When a coolant hose is unplugged, this valve must close its tip flush, so that almost nothing drips. Each cold plate has two, so 4,000 are needed a year. Sizes in mm from the hose plug's tip, inward.

- Throat: 4 bore, 2.1 long, with a 4 x 1 O-ring in a groove at its middle, 1.2 wide.
- Behind it the bore is 5.4.
- A spring, 5.2 outside and 4 inside, pushes the valve toward the tip: 5 N shut, 11 N open.
- A flat-faced pin of 3.94 in the other half pushes it back by 8.2. The faces must meet with no pocket between them.
- Open, it must pass 1 l/min. Round the pin's 2 mm shank the throat leaves 9.4 mm², and this valve should not be narrower.
- It must stay square in the bore over the whole stroke.
- PG25 at 3 bar, which attacks aluminium.

A flush tip means that the head must be exactly as long as the throat. It is 2.1 long and 3.94 across, flat-faced, with a 0.2 lead-in for the O-ring. Shut, the vanes behind it stop against the throat's inner end with about 9 N: 5 from the spring and 4 from the coolant.

Three vanes guide it, 5.25 across in the 5.4 bore and 4 long. They are 0.8 thick and leave about 17 mm² between them; round the head there are 10.7 mm², still above the 9.4 asked for. Their rear ends carry the spring. Plain ends would be too narrow there: within the spring's 4 inside, the vanes would leave only 7.9 mm², 1.5 short of the 9.4, and the 0.1 gap round the spring adds next to nothing. So the rear end has a flat-bottomed hollow, 3 across and 1 deep, milled in its middle. That opens the passage to 11.4 mm², and the spring still rests on the vanes outside it.

The flutes run 0.3 into the head.

It is stainless steel. The vanes and the hollow are milled on a slug of bar, which is then held by the vanes while the head is turned. That way the sealing diameter is cut last, true to its guide.

The model, in CadQuery:

```python
"""Poppet. z runs inward; the head's flat face, level with the plug's tip when shut, is at z = 11."""

import math

import cadquery as cq

BREAK = 0.3
VALVE_BORE = 4
RUN = 0.06
FACES_AT = 11
LEAD_IN = 0.2
THROAT_L = 2.1
PLUG_BORE, VANES, VANE_D, VANE_T, VANE_L, VANE_R = 5.4, 3, 5.25, 0.8, 4, 1.1
HOLLOW_D, HOLLOW_DEPTH = 3, 1  # lets the coolant past the vanes into the spring
HEAD_D = VALVE_BORE - RUN
VANES_AT = FACES_AT + THROAT_L
FLUTES_AT = VANES_AT - BREAK

vane = cq.Workplane(origin=(0, 0, FLUTES_AT)).box(
    VANE_D, VANE_T, 2 * VANE_L, centered=(False, True, False)
)
star = vane
for i in range(1, VANES):
    star = star.union(vane.rotate((0, 0, 0), (0, 0, 1), i * 360 / VANES))
star = (
    star.edges("|Z")
    .filter(lambda e: math.hypot(e.Center().x, e.Center().y) < VANE_T)
    .fillet(VANE_R)
)

flutes = (
    cq.Workplane(origin=(0, 0, FLUTES_AT))
    .circle(PLUG_BORE / 2)
    .extrude(2 * VANE_L)
    .cut(star)
)

hollow = (
    cq.Workplane(origin=(0, 0, VANES_AT + VANE_L - HOLLOW_DEPTH))
    .circle(HOLLOW_D / 2)
    .extrude(2 * HOLLOW_DEPTH)
)

poppet = (
    cq.Workplane("XZ")
    .moveTo(0, FACES_AT)
    .lineTo(HEAD_D / 2 - LEAD_IN, FACES_AT)
    .lineTo(HEAD_D / 2, FACES_AT + LEAD_IN)
    .lineTo(HEAD_D / 2, VANES_AT)
    .lineTo(VANE_D / 2, VANES_AT)
    .lineTo(VANE_D / 2, VANES_AT + VANE_L)
    .lineTo(0, VANES_AT + VANE_L)
    .close()
    .revolve(360, (0, 0, 0), (0, 1, 0))
    .cut(flutes)
    .cut(hollow)
)

result = poppet
```
